This part rides on the nut of a vertical ball screw in a patient lift and carries two sprung posts. Datum: screw axis, with z = 0 on the upper face of the nut's flange.

- Nut: body 36 mm across, rising 41 mm above the flange. Six 6.6 mm flange holes on a 47 mm circle at 0, 45, 135, 180, 225 and 315°; screws enter from below.
- Posts at x = ±43.5: each has an M10 stud reaching 18 mm down and stands inside a load washer, 22 × 36 mm, that needs a flat seat.
- Rubber buffers 25 mm across meet the underside at x = ±43.5.
- A steel switch flag lies against the side at y = −25, held by M4 screws at x = −52 and −40, z = 10.
- Load: up to 3,500 N down, shared by the posts.
- Room: x −67 to 80; y ±30 between the mast posts.
- Dry indoor air; 100 a year.

The nut pushes up in the middle and the posts press down 43.5 mm to each side, so the part is a short beam with a large hole. I mill it from 6061-T6: both faces must be flat and parallel for the load washers.

The block is 127 × 50 × 20 mm. A 36.1 mm bore centres it on the nut, with a chamfer below to lead it on. The weakest section is beside the bore, where 2 × 6.95 mm of width remains. Each half carries 1,750 N, about 28 mm beyond the flange's mean support: 50 N m on a section modulus of 927 mm³, or 54 MPa. The alloy yields near 275 MPa. None of the six M6 holes falls in that section.

20 mm of thickness also swallows the 18 mm studs, so nothing sticks out towards the buffers. The nut's threads are 12 mm deep from below. Two M4 holes in the side take the flag.

CAD program (CadQuery, mm):

```python
"""Spring seat."""

import math
import cadquery as cq

NUT_HOLES = [(23.5 * math.cos(math.radians(a)), 23.5 * math.sin(math.radians(a))) for a in (0, 45, 135, 180, 225, 315)]
SEAT_T = 20
SEAT_W = 50
SPRING_PITCH = 43.5
FLAG_SCREWS = (-52, -40)
PITCH = {3: 0.5, 4: 0.7, 5: 0.8, 6: 1.0, 8: 1.25, 10: 1.5, 12: 1.75}
CORE = {3: 2.5, 4: 3.3, 5: 4.2, 6: 5.0, 8: 6.8, 10: 8.5, 12: 10.2}


def tap(plane, points, size, depth):
    """A blind tapped hole: the thread at its major diameter, and the core drilled three pitches deeper."""
    thread = cq.Workplane(plane).pushPoints(points).circle(size / 2).extrude(depth)
    core = cq.Workplane(plane).pushPoints(points).circle(CORE[size] / 2).extrude(depth + 3 * PITCH[size])
    return thread.union(core)


seat = (
    cq.Workplane("XY")
    .box(2 * SPRING_PITCH + 40, SEAT_W, SEAT_T, centered=(True, True, False))
    .edges("|Z")
    .fillet(8)
    .faces(">Z")
    .workplane(origin=(0, 0, 0))
    .hole(36.1)
    .faces("<Z")
    .edges(cq.selectors.RadiusNthSelector(-1))
    .chamfer(0.5)
    .faces(">Z")
    .workplane(origin=(0, 0, 0))
    .pushPoints([(a * SPRING_PITCH, 0) for a in (-1, 1)])
    .hole(10)
)
seat = seat.cut(tap(cq.Plane.named("XY"), NUT_HOLES, 6, 12))

side = cq.Plane.named("ZX", origin=(0, -SEAT_W / 2, SEAT_T / 2))
seat = seat.cut(tap(side, [(0, x) for x in FLAG_SCREWS], 4, 8))

result = seat
```
